We need the piece that fixes a rotor motor on the end of a drone's arm and an atomiser under it. Origin: where the motor's upright axis crosses the arm's axis; x along the arm, y across.

- Arm: carbon tube with an outer ply of glass, 50 mm outside, 47 inside, with a 22 mm hole in its underside on the motor's axis. Hose and lead come down through it.
- Motor: flat base at +34 mm, four M4 threads at x ±20, y ±33.
- Atomiser: a 3 mm plate at -38 mm, with 4.5 mm holes at (18, 6.5) and (-18, -6.5). A bush of 22 mm passes up through it.

The motor must be removable, and the tube may not be crushed at one spot. The rotor lifts with 300 N and twists with up to 15 N m about its axis. Spray and vibration. 4,000 a year.

Seen along the arm, all the needed faces fit one profile: a ring for the tube, a platform above and two jaws below. So it is an extrusion in 6061-T6, sawn to 100 mm and milled. The slit is cut last, because it lets the ring spring. Then the clamp is anodised against the spray; the tube's ply of glass keeps the carbon off the aluminium, which it would corrode when wet.

The ring has 3 mm of wall round the 50 mm bore. A 2 mm slit divides the jaws, and two M4 screws at x = ±36 close them, so the grip spreads along the length. The 15 N m of twist presses the tube sideways, harder toward the ends of that length; the two halves of this pressure centre 67 mm apart, a couple of only about 225 N.

The platform is 76 mm wide and 4 mm thick. The screws on each side lift with 150 N, 18 mm from the neck; over 100 mm of length that is 10 MPa.

A 22 mm hole through the jaws lines up with the tube's, and the bush keeps them in line. Windows of 11 x 32 mm lighten the sides.

The model, in FreeCAD:

```python
"""Motor clamp."""

import FreeCAD as App
import Part
from FreeCAD import Vector

UP, DOWN = Vector(0, 0, 1), Vector(0, 0, -1)
SIDES = (1, -1)
PITCH = {2.5: 0.45, 3: 0.5, 4: 0.7, 5: 0.8, 6: 1, 10: 1.5, 20: 1}  # ISO metric coarse; M20 is fine
CLEAR = {2.5: 2.9, 3: 3.4, 4: 4.5, 5: 5.5, 6: 6.6, 10: 10.5}  # ISO 273 medium; M10 is close
TUBE_D = 50
CLAMP_X, CLAMP_WALL, CLAMP_LOW, JAW_W, SLIT = (-48, 52), 3, -38, 14, 2
PLATFORM_Z, PLATFORM_W, PLATFORM_T = 34, 76, 4
CLAMP_WINDOW, CLAMP_WINDOW_X, CLAMP_WINDOW_R, CLAMP_SCREW_X, JAW_SCREW_Z = (11, 32), (-22, 24), 4, (-36, 36), -32
CLAMP_HOLE, CLAMP_HOLE_X, CLAMP_HOLE_Z = 3, (1, 41), 9
HOSE_WAY = 22
MOTOR_SCREWS = (40, 66)
MOUNT_SCREW = (18, 6.5)
LENGTH = CLAMP_X[1] - CLAMP_X[0]


def grid(size):
    return [(sx * size[0] / 2, sy * size[1] / 2) for sx in SIDES for sy in SIDES]


def rod(at, along, d, length):
    return Part.makeCylinder(d / 2, length, Vector(*at), Vector(*along))


def mirrored(half):
    """A whole outline from its right half."""
    return [*half, *((-y, z) for y, z in reversed(half))]


def tapped(at, d, depth, thread):
    """An upward tapped hole. It goes on at its core size, to the drill's point."""
    core = d - PITCH[d]
    points = [(0, 0), (d / 2, 0), (d / 2, thread), (core / 2, thread), (core / 2, depth), (0, depth + 0.3 * core), (0, 0)]
    wire = Part.makePolygon([Vector(*at) + Vector(r, 0, h) for r, h in points])
    return Part.Face(wire).revolve(Vector(*at), UP, 360)


def clamp_body():
    under = PLATFORM_Z - PLATFORM_T
    points = mirrored([(JAW_W, CLAMP_LOW), (JAW_W, 0), (15, 20), (15, under), (PLATFORM_W / 2, under), (PLATFORM_W / 2, PLATFORM_Z)])
    wire = Part.makePolygon([Vector(CLAMP_X[0], y, z) for y, z in [*points, points[0]]])
    body = Part.Face(wire).extrude(Vector(LENGTH, 0, 0))

    # outer corners of the platform and the jaws
    corners = [e for e in body.Edges if e.BoundBox.XLength > LENGTH - 1
               and (abs(e.CenterOfMass.y) > PLATFORM_W / 2 - 0.1 or e.CenterOfMass.z < CLAMP_LOW + 0.1)]
    body = body.makeFillet(1, corners)
    # inner corners under the platform
    corners = [e for e in body.Edges if e.BoundBox.XLength > LENGTH - 1
               and abs(abs(e.CenterOfMass.y) - 15) < 0.1 and abs(e.CenterOfMass.z - under) < 0.1]
    body = body.makeFillet(2, corners)

    tube = rod((CLAMP_X[0], 0, 0), (1, 0, 0), TUBE_D + 2 * CLAMP_WALL, LENGTH)
    body = body.fuse(tube).removeSplitter()
    return body.cut(rod((CLAMP_X[1], 0, 0), (-1, 0, 0), TUBE_D, LENGTH))


def window(x):
    width, height = CLAMP_WINDOW
    box = Part.makeBox(width, 2 * TUBE_D, height, Vector(x - width / 2, -TUBE_D, -height / 2))
    return box.makeFillet(CLAMP_WINDOW_R, [e for e in box.Edges if e.BoundBox.YLength > TUBE_D])


MOUNT_SCREWS = [(side * MOUNT_SCREW[0], side * MOUNT_SCREW[1]) for side in SIDES]

clamp = clamp_body()

for x in CLAMP_WINDOW_X:
    clamp = clamp.cut(window(x))
for x in CLAMP_HOLE_X:
    for side in SIDES:
        clamp = clamp.cut(rod((x, -TUBE_D, side * CLAMP_HOLE_Z), (0, 1, 0), CLAMP_HOLE, 2 * TUBE_D))

clamp = clamp.cut(rod((0, 0, 0), DOWN, HOSE_WAY, -CLAMP_LOW))
clamp = clamp.cut(Part.makeBox(LENGTH, SLIT, -CLAMP_LOW, Vector(CLAMP_X[0], -SLIT / 2, CLAMP_LOW)))

for x, y in grid(MOTOR_SCREWS):
    clamp = clamp.cut(rod((x, y, PLATFORM_Z), DOWN, CLEAR[4], PLATFORM_T + 0.5))
for x in CLAMP_SCREW_X:
    clamp = clamp.cut(rod((x, JAW_W, JAW_SCREW_Z), (0, -1, 0), CLEAR[4], JAW_W - 0.8))
    clamp = clamp.cut(rod((x, -SLIT / 2, JAW_SCREW_Z), (0, -1, 0), 4, JAW_W))
for x, y in MOUNT_SCREWS:
    clamp = clamp.cut(tapped((x, y, CLAMP_LOW), 4, 11.5, 9.2))

result = clamp.removeSplitter()
Part.show(result)
```
